This plate closes the end of a buffer strut, a square steel tube of 60 × 60 × 5 mm welded centrally to it. One plate sits at each end of the tube, and I want the same piece for both. At the carriage it is screwed against the edge of a 30 mm thick deck, which has two M16 threads at mid-thickness, 46 mm to either side of the tube's axis. At the other end it meets a buffer flange 136 mm wide and 76 mm high, with M16 threads at the same two places. A collision sends 50 kN along the tube. Quantity: 200 a year, for indoor use in coolant mist.

Both joints use the same two screws, so one plate with two 17.5 mm holes, 92 mm apart, does for either end. Its outline copies the buffer's flange, 136 × 76 mm with 8 mm corners.

The weld gets in the way of the screws. Even the 24 mm head of an M16 cap screw leaves only 46 - 12 - 30 = 4 mm beside the tube, and a usual fillet on a 5 mm wall has a leg of 5 mm. The heads would ride on its last millimetre and not seat. So the tube is welded all round, and beside each screw the fillet is ground back to a leg of 2 mm, over the middle 30 mm of the tube's side wall, before the strut is painted. That leaves 2 mm to the head, of which the screw's play in its hole takes 0.75 mm at most. The rest of the weld, about 165 mm long with a throat of 3.5 mm, bears the 50 kN even alone, with 50,000 / (165 × 3.5) = 87 MPa. The model is the plate before welding, so the grinding must go on the strut's welding drawing as a note.

The deck decides the thickness. Its edge is only 30 mm high, while the tube is 60, so the tube's upper and lower walls press on the plate beyond its support. Each carries about 13 kN on a lever of 13 mm. Over the tube's 60 mm width, a 15 mm plate sees 13,000 × 13 / 2,250 = 75 MPa, and a little more from the side walls, which S235 bears easily.

The blank is cut by laser, the holes are drilled, and the plate is painted together with the welded strut.

The model, in CadQuery:

```python
"""Strut plate."""

import cadquery as cq

CLEAR = {3: 3.4, 4: 4.5, 5: 5.5, 6: 6.6, 8: 9, 10: 11, 12: 13.5, 16: 17.5, 20: 22, 24: 26}
STRUT_PLATE_T = 15

STRUT_HOLES = [(-92 / 2, 0), (92 / 2, 0)]  # the heads lie 4 mm from the tube, whose weld is ground back to 2 mm there
STRUT_FLANGE = (136, 76)

plate = (
    cq.Workplane("YZ")
    .rect(*STRUT_FLANGE)
    .extrude(STRUT_PLATE_T)
    .edges("|X")
    .fillet(8)
    .faces(">X")
    .workplane(origin=(0, 0, 0))
    .pushPoints(STRUT_HOLES)
    .hole(CLEAR[16])
)

result = plate
```
